Glue that drips on the robot's deck must not creep or be wiped into the table's guide rails. Design the barrier that stands along the outside of each rail.

Heights are from the deck, v is measured sideways from the middle between the rails, u along them from mid-length. The rail's outer edge is at v 52.5. Its guide blocks reach out to v 61 and pass 4 above the deck. The carriage reaches out over the barrier, with its underside at 16. The deck's loose skin, 1 thick, begins at v 68.3. End plates stand at u ±216 and reach out to v 65. The deck has M3 threads at v 59, u -180, 0 and 180; M3 button heads are 1.65 high.

The area is wiped with solvent. Two go into each machine, so 600 a year.

Solvent and wet glue would attack a coat, so this is bare 304 stainless, 1 mm thick, laser-cut with a single fold.

The upright wall has its outer face at v 68, 0.3 inward of the deck skin's edge. Left hollow, the bend's outside radius of 2 would widen that gap to 0.6 at the skin's top and 2.3 on the deck, and a drip running along the skin could sink in there and creep under the foot. Sealant fills the hollow, so the gap stays 0.3 down to the deck. The wall is 14 high, which leaves 2 mm under the passing carriage.

The foot turns inward, under the guide blocks, because the skin occupies the outside. It is 14 wide and ends 1.5 short of the rail. Sheet and screw head together are 2.65 high, so the blocks clear them by 1.35.

At 431 long it leaves 0.5 at each end plate. Three 3.6 mm holes allow some shift to line the wall up with the skin, which is laid on for this and lifted off again before the guard is sealed.

Steel alone does not keep creeping glue out: it can pass under the foot, and each end is open to the end plate by 0.5 along u and 2 across. So polysulphide sealant fills the hollow between bend and deck along the whole length, and both end gaps to the wall's full height. It resists solvent, and it has no silicone that could get onto the work and spoil its glue joints. It is wiped off flush with the wall's outer face, because the skin must lie flat from 0.3 beyond. This is done with the end plates on, and the sealant cures before the skin is laid for good.

The part in CadQuery (millimetres):

```python
"""Y guard, for the side of positive v: x runs along u, y = 0 is the wall's outer face at v 68, z = 0 is the deck. The other side takes the same piece, turned half round."""

import cadquery as cq

CLEARANCE = {3: 3.4, 4: 4.5, 5: 5.5, 6: 6.6, 10: 11}
STAINLESS_T = 1
END_U = 216  # inner faces of the end plates
GUARD_H, GUARD_FOOT, GUARD_SCREWS, GUARD_SCREW_IN = 14, 14, (-180, 0, 180), 9

bend = 2 * STAINLESS_T  # outside radius; the inside radius is the sheet's thickness

# When fitted, sealant fills the hollow under the bend and the gaps to both end plates
guard = (
    cq.Workplane("YZ")
    .moveTo(0, GUARD_H)
    .lineTo(0, bend)
    .tangentArcPoint((-bend, 0), relative=False)
    .lineTo(-GUARD_FOOT, 0)
    .lineTo(-GUARD_FOOT, STAINLESS_T)
    .lineTo(-bend, STAINLESS_T)
    .tangentArcPoint((-STAINLESS_T, bend), relative=False)
    .lineTo(-STAINLESS_T, GUARD_H)
    .close()
    .extrude(END_U - 0.5, both=True)
)

screw_holes = (
    cq.Workplane("XY")
    .pushPoints([(u, -GUARD_SCREW_IN) for u in GUARD_SCREWS])
    .circle((CLEARANCE[3] + 0.2) / 2)
    .extrude(STAINLESS_T)
)

result = guard.cut(screw_holes)
```
